Where the cable enters an instrument's plug, a rubber ring seals on it. This part squeezes that ring. Depths are measured into the plug's spout from its mouth.

- Spout: 18.7 mm outside at its mouth, with a Pg9 thread (15.2 × 1.41 mm) tapped 9.5 mm deep.
- Before tightening, a loose steel washer lies with its outer face at 7.1 mm. It is 13.4 mm across, with a 7.5 mm hole.
- Behind the washer sits the ring: 13.8 mm outside, 7 mm bore, 5.5 mm long, confined all round.
- Cables measure 4.5 to 7 mm. The ring must close on the thinnest one before the part comes to a stop on the spout.
- The fitter tightens it with fingers or a spanner.
- Neighbouring instruments stand close: nothing but cable may reach more than 12 mm beyond the mouth.
- IP65, -10 to 65 °C.
- One per plug, 20,000 plugs a year.

The travel sets the length. On a 4.5 mm cable the ring must fill 134 mm² of section instead of 111, so at constant volume it shortens from 5.5 to 5.5 × 111 / 134 = 4.6 mm. That takes 0.9 mm. I allow 1.4, so that 0.5 mm is left to build up pressure, and the threaded part becomes 7.1 + 1.4 = 8.5 mm long. The head then stops on the spout, with 1 mm of tapped thread still free ahead of the nut.

The nut is moulded in nylon, with its outer thread formed in a sleeve that unscrews.

A 10 mm bore passes the 7 mm cable and leaves an end face that bears on the washer out to its edge.

The head is 18.8 mm across, about as wide as the spout's mouth, and 4.5 mm high. Two flats 17 mm apart take fingers or a spanner. Its outer face is hollowed 3 mm deep, which thins the wall at the flats from about 3.2 to 1.7 mm there, so it sinks less.

The model, in build123d:

```python
"""Gland nut. z = 0 is the end that bears on the washer, 8.5 mm inside the spout's mouth once the head stops there; +z points out of the spout.

SEAL_Y (the ring's inner end) and SPOUT_Y (the mouth) are measured outward from the plug's axis.
"""

from build123d import *

ON_BASE = (Align.CENTER, Align.CENTER, Align.MIN)
SPOUT_D = 19
SPOUT_Y = 27.6
GLAND_D = 15.2
GLAND_HEAD = 4.5
GLAND_TRAVEL = 1.4
GLAND_AF, GLAND_BORE = 17, 10  # two flats for fingers or a spanner
SEAL_Y = 14.5
SEAL_L = 5.5
WASHER_T = 0.5
GLAND_Y = SEAL_Y + SEAL_L + WASHER_T
GLAND_L = SPOUT_Y + GLAND_TRAVEL - GLAND_Y

with BuildPart() as nut:
    with BuildSketch(Plane.XY.offset(GLAND_L)):
        Circle(SPOUT_D / 2 - 0.1)
        Rectangle(SPOUT_D, GLAND_AF, mode=Mode.INTERSECT)
    extrude(amount=GLAND_HEAD, taper=1)
    fillet(nut.edges().group_by(Axis.Z)[-1], 0.8)
    Cylinder(GLAND_D / 2, GLAND_L, align=ON_BASE)
    with BuildSketch():
        Circle(GLAND_BORE / 2)
    extrude(amount=GLAND_L + GLAND_HEAD, taper=-1, mode=Mode.SUBTRACT)
    with BuildSketch(Plane.XY.offset(GLAND_L + GLAND_HEAD)):  # cored face
        Circle(GLAND_AF / 2 - 1.8)
    extrude(amount=-3, taper=20, mode=Mode.SUBTRACT)

result = nut.part
```
